An encoder on the end of a hoist drum's shaft tells the control how high the load hangs. Its hollow shaft is clamped to the drum's 12 mm shaft end, so the case wobbles with any run-out. This part must let it wobble but keep it from turning.

Datum: the shaft's axis, and the upright face of a frame beam that lies square to it. The encoder's case is 58 mm across and has two M3 threads, 24 mm either side of the axis at shaft height. The beam's face has two M5 threads, also 24 mm either side, 94.8 mm below the axis. Case and beam meet the part in practically one plane, with no more than 1 mm for it between them.

The drum turns at 12 rpm in a vacuum of 10 Pa, so use nothing that needs oil. One a year.

A flat spring does this without sliding parts, so nothing needs oil. I laser-cut it from 0.5 mm stainless spring strip, which also fits the 1 mm gap.

The flexible part is a ring 1.5 mm wide at 38 mm radius. Two arc slots inside it leave bridges at the left and right; two outside leave bridges at the top and bottom. The encoder's plate can tilt about one pair and the frame's side about the other, like a gimbal, and the thin ring also gives a little sideways. Turning would have to stretch the strip in its own plane, where it is stiff.

All four slots are 4 mm wide and span 160° plus their round ends. The strip is 92 mm wide, which leaves 3.25 mm outside the slots, and 153 mm tall, to reach the frame's screws with 12 mm below them. A 20 mm hole clears the shaft by 4 mm all round.

CAD program (FreeCAD, mm):

```python
"""Drum tether."""

import math

import FreeCAD as App
import Part
from FreeCAD import Vector

CLEAR = {3: 3.4, 4: 4.5, 5: 5.5, 6: 6.6, 8: 9, 10: 11, 12: 13.5, 16: 17.5}  # ISO 273, medium
GIRDER_H = 100
PILLOW_H = 69.8
ENCODER_SHAFT = 12
ENCODER_PCD = 48
TETHER_T = 0.5
FLEXURE_R, FLEXURE_W, FLEXURE_SLOT, FLEXURE_ARC, TETHER_R = 38, 1.5, 4, 160, 46
HANDS = (1, -1)


def polar(r, angle):
    a = math.radians(angle)
    return Vector(r * math.cos(a), r * math.sin(a), 0)


def slot_arc(r, start, arc, width, depth):
    """A round-ended slot along an arc about the origin."""
    end, middle = start + arc, start + arc / 2
    inner, outer = r - width / 2, r + width / 2
    edges = [
        Part.Arc(polar(outer, start), polar(outer, middle), polar(outer, end)).toShape(),
        Part.Arc(polar(outer, end), polar(r, end) + polar(width / 2, end + 90), polar(inner, end)).toShape(),
        Part.Arc(polar(inner, end), polar(inner, middle), polar(inner, start)).toShape(),
        Part.Arc(polar(inner, start), polar(r, start) + polar(width / 2, start - 90), polar(outer, start)).toShape(),
    ]
    return Part.Face(Part.Wire(edges)).extrude(Vector(0, 0, depth))


ENCODER_POINTS = [(hand * ENCODER_PCD / 2, 0) for hand in HANDS]
TETHER_POINTS = [(x, -PILLOW_H - GIRDER_H / 4) for x, _ in ENCODER_POINTS]


def make_tether(plate, screw, points):
    """A spring coupling for an encoder's case: a narrow ring between two pairs of slots lets it follow the shaft's run-out, but not turn."""
    tether = plate
    for hand, middles in zip(HANDS, ((0, 180), (90, 270))):
        for middle in middles:
            r = FLEXURE_R + hand * (FLEXURE_W + FLEXURE_SLOT) / 2
            tether = tether.cut(slot_arc(r, middle - FLEXURE_ARC / 2, FLEXURE_ARC, FLEXURE_SLOT, TETHER_T))
    for d, places in ((ENCODER_SHAFT + 8, [(0, 0)]), (CLEAR[3], ENCODER_POINTS), (CLEAR[screw], points)):
        for x, y in places:
            tether = tether.cut(Part.makeCylinder(d / 2, TETHER_T, Vector(x, y, 0)))
    return tether


length = TETHER_R + 12 - TETHER_POINTS[0][1]
plate = Part.makeBox(2 * TETHER_R, length, TETHER_T, Vector(-TETHER_R, TETHER_R - length, 0))
plate = plate.makeFillet(8, [e for e in plate.Edges if e.BoundBox.ZLength > TETHER_T / 2])

result = make_tether(plate, 5, TETHER_POINTS)
Part.show(result)
```
